This link joins the shoulder and elbow of a 30 kg robot and swings beside its turret. Datum: the shoulder axis and the robot's centre plane.

- Shoulder reducer: output disc of 176 mm, face 172 mm from the centre plane, ten M12 threads on 140 mm, one 10 mm dowel on the same circle.
- Elbow reducer: axis parallel and 875 mm away, disc of 116 mm, face 54 mm from the plane, eight M10 threads on 88 mm, one 10 mm dowel.
- Both discs face outward, away from the plane.
- Peak torque: 3975 N m at the shoulder, 1250 N m at the elbow.
- Eight leads of 6 and 7 mm enter on the shoulder axis from outside, run up protected, and leave round the elbow axis on the inner side.
- A casing on the elbow covers the leads there. It ends 79 mm from the plane, and its felt ring, 162 mm inside and 168 mm outside, seals on the arm's face at 82 mm.
- Fixed inside: a clamp for the leads on the elbow axis, two M5 56 mm apart, and an earth wire at the shoulder, M4.
- A gauge with 4 mm pins sets each joint's zero. Its holes in the neighbours lie 149 mm above the shoulder axis in the turret and 117.5 mm below the elbow axis in the elbow.
- Stiffness matters more than strength.
- Dusty, wet halls. 300 a year.

Stiffness and a protected way for the leads both call for a closed box, so this is a cored sand casting in ductile iron. Aluminium would need walls about 2.4 times as thick for the same stiffness and would end up hardly lighter.

The arm leans inward as it rises, because the two discs lie 118 mm apart across it. At the waist it is 158 x 94 mm with walls near 8 mm. The full 3975 N m gives about 33 MPa there.

Each end has a shallow seat, 6 mm deep, that centres the disc. The dowel stands in a radial slot and only fixes the angle, so it can't fight the seat. Openings of 188 and 112 mm on the outside let a wrench reach the screw circles. They also let the core out and the leads in. Lids on gaskets, six M5 each, shut them against dust and water.

Ten M12 at about 60 kN and a friction of 0.12 hold 5.0 kN m. At the elbow's end the leads leave by a slot in a round drum, 132 mm across, on which they can wind.

CAD program (CadQuery, mm):

```python
"""Lower arm."""

import math
import cadquery as cq

LOWER_ARM = 875
STOCK = 3  # on the machined faces of castings
CARRIER_PLAY = 0.1  # on the seats of the reducers' carriers, which are circled with an end mill and centre no gear
LEAD_IN = 0.8
LARGE_DOWEL = 10
SLOT_PLAY = 0.05
ZERO_PIN, ZERO_DEPTH = 4, 6  # each axis has two reamed holes that line up at its zero, for a gauge's pins
PITCH = {4: 0.7, 5: 0.8}
TAP_DRILL = {4: 3.3, 5: 4.2}
CLEARANCE = {10: 11, 12: 13.5}
HEAD = {10: 16, 12: 18}  # ISO 4762
DRILL_POINT = 140


class Reducer:
    """A two-stage cycloidal reducer with its own main bearings; heights count from the seat of the case's flange."""

    def __init__(self, carrier_d, face, carrier_screws):
        self.carrier_d = carrier_d
        self.face = face
        self.carrier_screws = carrier_screws  # count, circle, thread, first angle


REDUCER_2 = Reducer(176, 62, (10, 140, 12, 72))
REDUCER_3 = Reducer(116, 36, (8, 88, 10, 67.5))
BARREL_R = 135
NECK_Y = 128
REDUCER_2_Y = 110
ARM_ROWS = [(0, 175, 273, 137), (120, 175, 275, 117), (265, 173, 269, 95), (450, 154, 247, 81), (635, 121, 215, 79), (730, 101, 196, 82), (800, 88, 178, 85), (875, 84, 166, 86)]  # z, y of both faces, half width
ARM_ROOM_ROWS = [(40, 112, 198, 261), (130, 106, 184, 262), (265, 87, 181, 260), (450, 73.5, 162, 239), (635, 71.5, 129, 207), (730, 74.5, 109, 186), (790, 73, 98, 160), (850, 62, 94, 150)]  # z, half width, y from and to
ARM_RIDGE = 34
FOOT_R, FOOT_Y, FOOT_BOSS_Y, FOOT_FLOOR_Y, FOOT_OUT_Y, FOOT_POCKET_R = 138, 174, 166, 188, 277, 94
HEAD_R, HEAD_Y, HEAD_BOSS_Y, HEAD_FLOOR_Y, HEAD_OUT_Y, HEAD_POCKET_R = 88, 82, 48, 72, 170, 56
LID_RIM = 16
DRUM_R, DRUM_SLOT = 66, (-136, 64)  # the harness leaves the arm by a slot (first angle, arc) and winds on this drum
LOOP_RING_R = 81
ELBOW_BOTTOM = -114
REDUCER_3_Y = 18


def across(y, way=1, z=0):
    return cq.Plane((0, y, z), (1, 0, 0), (0, way, 0))


def polar(r, angle):
    return r * math.cos(math.radians(angle)), r * math.sin(math.radians(angle))


def circle_of(count, d, first=0):
    return [polar(d / 2, first + 360 * k / count) for k in range(count)]


def outline(corners):
    """A face through corners (x, y) or (x, y, radius)."""
    points = [c[:2] for c in corners]
    sketch = cq.Sketch().polygon([*points, points[0]])
    for x, y, radius in (c for c in corners if len(c) == 3):
        sketch = sketch.vertices(cq.selectors.NearestToPointSelector((x, y, 0))).fillet(radius).reset()
    return sketch


def loft_wire(corners, z=0):
    """A wire through corners (x, y) or (x, y, radius) that starts at the first one."""
    face = cq.Face.makeFromWires(cq.Wire.makePolygon([cq.Vector(c[0], c[1], 0) for c in corners], close=True))
    for x, y, radius in (c for c in corners if len(c) == 3):
        corner = min(face.Vertices(), key=lambda v: (v.Center() - cq.Vector(x, y, 0)).Length)
        face = face.fillet2D(radius, [corner])
    return face.outerWire().moved(cq.Location((0, 0, z)))


def oblong(x0, x1, y0, y1, radius):
    return [(x, y, radius) for x, y in ((x0, y0), (x1, y0), (x1, y1), (x0, y1))]


def drafted(on, corners, height, taper):
    """The outline extruded from the plane, narrower toward its end."""
    base = loft_wire(corners)
    end = base.offset2D(-height * math.tan(math.radians(taper)), "intersection")[0].moved(cq.Location((0, 0, height)))
    return cq.Workplane(obj=cq.Solid.makeLoft([base, end]).moved(on.location))


def lathe(on, profile, arc=360):
    """The half section (radius, height) revolved about the plane's normal."""
    section = cq.Plane(on.origin, on.xDir, -on.yDir)
    return cq.Workplane(section).placeSketch(outline(profile)).revolve(arc, (0, 0, 0), (0, 1, 0))


def drilled(on, points, wall, drill, depth):
    """Like blind holes that go in against the plane's normal and end in a drill's point."""
    point = drill / 2 / math.tan(math.radians(DRILL_POINT / 2))
    hole = lathe(cq.Plane.XY(), [(0, 0), *wall, (0, -depth - point)]).val()
    return cq.Workplane(on).pushPoints(points).eachpoint(lambda loc: hole.moved(loc), True)


def tapped(on, points, size, depth):
    drill, drill_depth = TAP_DRILL[size], depth + 3 * PITCH[size]
    wall = [(size / 2, 0), (size / 2, -depth), (drill / 2, -depth), (drill / 2, -drill_depth)]
    return drilled(on, points, wall, drill, drill_depth)


def zero_hole(on):
    """Reamed as deep as it is drilled, as in a drill jig."""
    return drilled(on, [(0, 0)], [(ZERO_PIN / 2, 0), (ZERO_PIN / 2, -ZERO_DEPTH)], ZERO_PIN - 0.2, ZERO_DEPTH)


def seat(on, d, depth):
    r, c = d / 2, LEAD_IN
    return lathe(on, [(0, -depth), (r, -depth), (r, -c), (r + c, 0), (r, 0), (r, 1), (0, 1)])


def spot_face(on, d, above=STOCK + 1):
    return cq.Workplane(on).circle(d / 2).extrude(above)


def screw_circle(screws):
    count, d, _, first = screws
    return circle_of(count, d, first)


def dowel_place(screws):
    """Between the first two screws of a circle."""
    count, d, _, first = screws
    return [polar(d / 2, first + 180 / count)]


CLAMP_SCREWS = [(-28, 0), (28, 0)]
LARGE_DOWEL_LENGTH = 24
ZERO_2 = BARREL_R + 14
ARM_FOOT, ARM_HEAD = across(0), across(0, z=LOWER_ARM)
FOOT_SEAT, HEAD_SEAT = REDUCER_2_Y + REDUCER_2.face, REDUCER_3_Y + REDUCER_3.face
FOOT_LID_SCREWS, HEAD_LID_SCREWS = (circle_of(6, 2 * r + LID_RIM) for r in (FOOT_POCKET_R, HEAD_POCKET_R))
HEAD_CLAMP, ARM_EARTH = across(HEAD_FLOOR_Y + STOCK, z=LOWER_ARM), across(FOOT_FLOOR_Y + 2 * STOCK, z=-30)
ZERO_2_BLOCK, ZERO_3, ZERO_3_BOSS = NECK_Y + 3, ELBOW_BOTTOM - 3.5, 90
HEAD_LUG = [(-97, -8, 2), (-62, -82, 3), (-40, -76), (-60, -8)]  # the elbow's casing round the leads has a lug of the same outline
SLOT_RELIEF = 2


def dowel_slot(y, z, screws):
    return (
        cq.Workplane(across(y - 1, z=z))
        .pushPoints(dowel_place(screws))
        .rect(LARGE_DOWEL + SLOT_PLAY, LARGE_DOWEL + SLOT_RELIEF)
        .extrude(LARGE_DOWEL_LENGTH / 2 + 2)
        .edges("|Y")
        .fillet(4.2)
    )


def between(rows, count=16):
    """Rows at even steps on a smooth curve through the given ones: a loft through uneven sections bulges."""
    rates = [[(v - u) / (b[0] - a[0]) for u, v in zip(a, b)] for a, b in zip(rows, rows[1:])]
    slopes = [rates[0], *([2 * p * q / (p + q) if p * q > 0 else 0 for p, q in zip(a, b)] for a, b in zip(rates, rates[1:])), rates[-1]]
    for step in range(count):
        z = rows[0][0] + (rows[-1][0] - rows[0][0]) * step / (count - 1)
        k = max(k for k in range(len(rows) - 1) if rows[k][0] <= z)
        h = rows[k + 1][0] - rows[k][0]
        t = (z - rows[k][0]) / h
        yield [(1 + 2 * t) * (1 - t) ** 2 * a + t * (1 - t) ** 2 * h * p + t * t * (3 - 2 * t) * b + t * t * (t - 1) * h * q for a, b, p, q in zip(rows[k], rows[k + 1], slopes[k], slopes[k + 1])]


def arm_section(z, y, out_y, half):
    """Flat on both faces, with a ridge along each side where the mould parts."""
    side = [(half - 7, y, 6), (half, y + ARM_RIDGE, 30), (half - 10, out_y, 14)]
    return loft_wire(side + [(-x, v, r) for x, v, r in side[::-1]], z)


def arm_body():
    body = cq.Workplane(obj=cq.Solid.makeLoft([arm_section(*row) for row in between(ARM_ROWS)]))
    foot = [(FOOT_R - 10, FOOT_BOSS_Y - STOCK), (FOOT_R - 9, FOOT_Y), (FOOT_R - 6, FOOT_Y, 2)]
    head = [(DRUM_R - 0.7, HEAD_BOSS_Y - STOCK), (DRUM_R, HEAD_Y), (HEAD_R - 1, HEAD_Y)]
    for on, r, inner, y, out_y in ((ARM_FOOT, FOOT_R, foot, FOOT_Y, FOOT_OUT_Y), (ARM_HEAD, HEAD_R, head, HEAD_Y, HEAD_OUT_Y)):
        body = body.union(lathe(on, [(0, inner[0][1]), *inner, (r, y + ARM_RIDGE + 2, 30), (r - 10, out_y, 5), (r - 15.5, out_y), (r - 16, out_y + STOCK), (0, out_y + STOCK)]))

    # zero mark of axis 2
    mark = drafted(across(FOOT_Y + 6, -1), [(-38, 142), (38, 142), (38, 194, 6), (0, 201, 80), (-38, 194, 6)], FOOT_Y + 6 - ZERO_2_BLOCK, 3)
    mark_root = cq.selectors.BoxSelector((-45, FOOT_Y - 6, 138), (45, FOOT_Y + 5, 206), boundingbox=True)
    body = body.union(mark).edges(mark_root).fillet(6)

    lug = cq.Workplane(across(HEAD_Y, z=LOWER_ARM)).placeSketch(outline(HEAD_LUG)).extrude(ARM_RIDGE)
    boss = lathe(across(ZERO_3_BOSS, z=LOWER_ARM + ZERO_3), [(0, 0), (7, 0), (8, 12), (0, 12)])  # zero mark of axis 3
    return body.union(lug).union(boss)


def arm_room_section(z, half, near, far):
    side = [(half - 5.5, near, 6), (half, near + ARM_RIDGE - 7, 25), (half - 8, far, 8)]
    return loft_wire(side + [(-x, y, r) for x, y, r in side[::-1]], z)


def arm_room():
    room = cq.Workplane(obj=cq.Solid.makeLoft([arm_room_section(*row) for row in between(ARM_ROOM_ROWS)]))
    foot = [(FOOT_POCKET_R + 30, FOOT_FLOOR_Y + STOCK, 8)]
    head = [(HEAD_POCKET_R, HEAD_FLOOR_Y + STOCK, 2), (HEAD_POCKET_R, HEAD_Y + 10), (HEAD_POCKET_R + 18, HEAD_Y + 10, 8)]
    for on, r, floor, out_y in ((ARM_FOOT, FOOT_POCKET_R, foot, FOOT_OUT_Y), (ARM_HEAD, HEAD_POCKET_R, head, HEAD_OUT_Y)):
        room = room.union(lathe(on, [(0, floor[0][1]), *floor, (floor[-1][0] - 4, out_y - 15, 8), (r, out_y - 15), (r, out_y), (r - 2, out_y + 30), (0, out_y + 30)]))
    slot = lathe(ARM_HEAD.rotated((0, 0, DRUM_SLOT[0])), oblong(HEAD_POCKET_R - 2.5, LOOP_RING_R - 1, HEAD_SEAT + 5, HEAD_Y + 24, 4), DRUM_SLOT[1])
    hollow = drafted(across(FOOT_FLOOR_Y, -1, ZERO_2 + 23), oblong(-27, 27, -16, 16, 8), FOOT_FLOOR_Y - ZERO_2_BLOCK - 12, 3)  # hollows the zero mark
    earth_boss = cq.Workplane(across(FOOT_FLOOR_Y, z=-30)).circle(7).extrude(3 * STOCK)
    return room.union(slot).union(hollow).cut(earth_boss)


body = arm_body()
room = arm_room()

piece = body.cut(room)

# bosses and seats of the reducers' carriers
piece = (
    piece.cut(spot_face(across(FOOT_BOSS_Y, -1), 2 * FOOT_R))
    .cut(seat(across(FOOT_BOSS_Y, -1), REDUCER_2.carrier_d + CARRIER_PLAY, FOOT_SEAT - FOOT_BOSS_Y))
    .cut(spot_face(across(HEAD_BOSS_Y, -1, LOWER_ARM), 2 * DRUM_R + 4))
    .cut(seat(across(HEAD_BOSS_Y, -1, LOWER_ARM), REDUCER_3.carrier_d + CARRIER_PLAY, HEAD_SEAT - HEAD_BOSS_Y))
)

# foot rim, holes and lid threads
piece = (
    piece.cut(spot_face(across(FOOT_OUT_Y), 2 * FOOT_R - 28))
    .copyWorkplane(cq.Workplane(across(FOOT_FLOOR_Y + STOCK)))
    .pushPoints(screw_circle(REDUCER_2.carrier_screws))
    .cboreHole(CLEARANCE[12], HEAD[12] + 1, STOCK, FOOT_FLOOR_Y + STOCK - FOOT_SEAT)
    .cut(tapped(across(FOOT_OUT_Y), FOOT_LID_SCREWS, 5, 9))
)

# head rim, holes and lid threads
piece = (
    piece.cut(spot_face(across(HEAD_OUT_Y, z=LOWER_ARM), 2 * HEAD_R - 28, 16))
    .copyWorkplane(cq.Workplane(across(HEAD_FLOOR_Y + STOCK, z=LOWER_ARM)))
    .pushPoints(screw_circle(REDUCER_3.carrier_screws))
    .cboreHole(CLEARANCE[10], HEAD[10] + 1, STOCK, HEAD_FLOOR_Y + STOCK - HEAD_SEAT)
    .cut(tapped(across(HEAD_OUT_Y, z=LOWER_ARM), HEAD_LID_SCREWS, 5, 9))
)

# dowel slots, zero holes, clamp and earth
piece = (
    piece.cut(dowel_slot(FOOT_SEAT, 0, REDUCER_2.carrier_screws))
    .cut(dowel_slot(HEAD_SEAT, LOWER_ARM, REDUCER_3.carrier_screws))
    .cut(zero_hole(across(ZERO_2_BLOCK, -1, ZERO_2)))
    .cut(zero_hole(across(ZERO_3_BOSS, -1, LOWER_ARM + ZERO_3)))
    .cut(tapped(HEAD_CLAMP, CLAMP_SCREWS, 5, 10))
    .cut(spot_face(ARM_EARTH, 24))
    .cut(tapped(ARM_EARTH, [(0, 0)], 4, 7))
)

result = piece
```
